Design the turning inner ring of a crossed roller bearing that carries a robot arm, 5,000 a year. Measure heights from the plane of the rollers' centres.

- Thirty rollers, 6 mm thick and 5.8 mm long, stand crossed at 45 degrees on a 70 mm circle. The heaviest load on one is 1.0 kN.
- The housing's bore around the ring is 71 mm. A seal lip for a 69 mm shaft runs 7.2 mm up.
- A toothed ring sits on the front face, 12 mm up. It centres with a spigot of 53.98 mm, 3 mm long, and seals with a 54 x 1 mm O-ring.
- On a 62 mm circle, four M3 screws at 0, 90, 180 and 270 degrees reach 4.2 mm in, and sixteen M3 bolts from 11.25 degrees reach up to 6 mm in.
- A thin tube, 49.7 mm outside, flexes by up to 0.3 mm in radius within the ring. Its toothed front end, 51.2 mm across, goes in through the ring from the rear before the tube is flexed; in place, the teeth start 8 mm up. Below, the tube bends out into a diaphragm that rises to 6.25 mm under the roller plane.

The rollers and the seal lip both run directly on this part, so it is 100Cr6, hardened through to 60 HRC and ground on the track, seal land, seat and front face. It is turned from a forged ring, and its twenty M3 holes are tapped before hardening.

The rear face stops 5.1 mm below the roller plane, which leaves at least 1.15 mm to the diaphragm. A 51.5 mm bore lets the tube's teeth through with 0.15 mm to spare all round and clears the flexing tube, and a 1.5 mm chamfer opens the room around its bend.

The V has a 1 mm root groove for the grinding wheel. Threads are 6.5 mm deep in holes drilled 8 mm, which still leaves about 1.8 mm of steel above the V. The spigot's seat is 54 mm across and 5 mm deep, so the spigot never bottoms, and the teeth behind it, up to 51.8 mm across when flexed, run clear of the ring. The O-ring lies in a 0.75 mm step around it, and a 1 mm lead-in at the front guides the seal lip on.

CAD program (CadQuery, mm):

```python
"""Inner ring. Inner track, seal land and seat of the circular spline; the rear face is at z = 0."""

import math
import cadquery as cq

SCREW_D = 3
SCREW_PITCH = 0.5
SCREWS = 4  # they hold the toothed ring
THREAD_DEPTH, CORE_DEPTH = 6.5, 8
DRILL_POINT = 140
EDGE = 0.4  # chamfer of outer edges and lead-ins
MOUTH = 0.2  # chamfer of holes and fine edges
RING_GAP = 1
TRACK_D, TRACK_Z = 70, 6.5  # above the outer ring's rear face
ROLLER_D = 6
RELIEF_W, RELIEF_REACH = 1, 4.3  # groove in the root of each V
INNER_D = TRACK_D - RING_GAP
INNER_H, INNER_LIFT = 17.1, 1.4  # the inner ring clears the diaphragm
INNER_BORE, BEND_CLEAR, SEAT_DEPTH = 51.5, 1.5, 5
SEAL_LEAD_H = 1  # lead-in for the seal's lip
INNER_CIRCLE, INNER_BOLTS = 62, 16  # size 20 flange: 16 x M3 on 62
SPIGOT_D = 54
SMALL_GROOVE_D = 56.8
SMALL_GROOVE_DEPTH = 0.75
INNER_BOLT_AT = 180 / INNER_BOLTS  # from the first front screw


def track(z):
    """The square that the rollers sweep, with the relief at the root of both Vs."""
    square = (
        cq.Workplane("XZ")
        .moveTo(TRACK_D / 2, z)
        .polygon(4, ROLLER_D * math.sqrt(2))
        .revolve(360, (0, 0, 0), (0, 1, 0))
    )
    relief = (
        cq.Workplane("XZ")
        .moveTo(TRACK_D / 2, z)
        .rect(2 * RELIEF_REACH, RELIEF_W)
        .revolve(360, (0, 0, 0), (0, 1, 0))
    )
    return square.union(relief)


def blind_hole(d, depth, core_d, core_depth, mouth=MOUTH, point_angle=DRILL_POINT):
    """A tapped or fitted hole that enters at z = 0 and runs toward -z, with its chamfer and the drill's point."""
    point = core_d / 2 * math.tan(math.radians(90 - point_angle / 2))
    return (
        cq.Workplane("XZ")
        .polyline([(0, 0), (0, -core_depth - point), (core_d / 2, -core_depth), (core_d / 2, -depth), (d / 2, -depth),
                   (d / 2, -mouth), (d / 2 + mouth, 0)])
        .close()
        .revolve(360, (0, 0, 0), (0, 1, 0))
    )


def tapped_hole(depth=THREAD_DEPTH, core_depth=CORE_DEPTH):
    return blind_hole(SCREW_D, depth, SCREW_D - SCREW_PITCH, core_depth)


step, groove_floor = (SPIGOT_D - INNER_BORE) / 2, INNER_H - SMALL_GROOVE_DEPTH
ring = (
    cq.Workplane("XZ")
    .polyline([
        (INNER_BORE / 2 + BEND_CLEAR, 0), (INNER_D / 2 - EDGE, 0), (INNER_D / 2, EDGE),
        (INNER_D / 2, INNER_H - SEAL_LEAD_H), (INNER_D / 2 - EDGE, INNER_H),
        (SMALL_GROOVE_D / 2, INNER_H), (SMALL_GROOVE_D / 2, groove_floor),
        (SPIGOT_D / 2 + MOUTH, groove_floor), (SPIGOT_D / 2, groove_floor - MOUTH),
        (SPIGOT_D / 2, INNER_H - SEAT_DEPTH), (INNER_BORE / 2, INNER_H - SEAT_DEPTH - step),
        (INNER_BORE / 2, BEND_CLEAR),
    ])
    .close()
    .revolve(360, (0, 0, 0), (0, 1, 0))
    .cut(track(TRACK_Z - INNER_LIFT))
)

hole = tapped_hole().val()
front = cq.Workplane("XY", origin=(0, 0, INNER_H))
bolt_holes = front.polarArray(INNER_CIRCLE / 2, INNER_BOLT_AT, 360, INNER_BOLTS).eachpoint(
    lambda loc: hole.moved(loc), useLocalCoordinates=True)
screw_holes = front.polarArray(INNER_CIRCLE / 2, 0, 360, SCREWS).eachpoint(
    lambda loc: hole.moved(loc), useLocalCoordinates=True)

result = ring.cut(bolt_holes).cut(screw_holes)
```
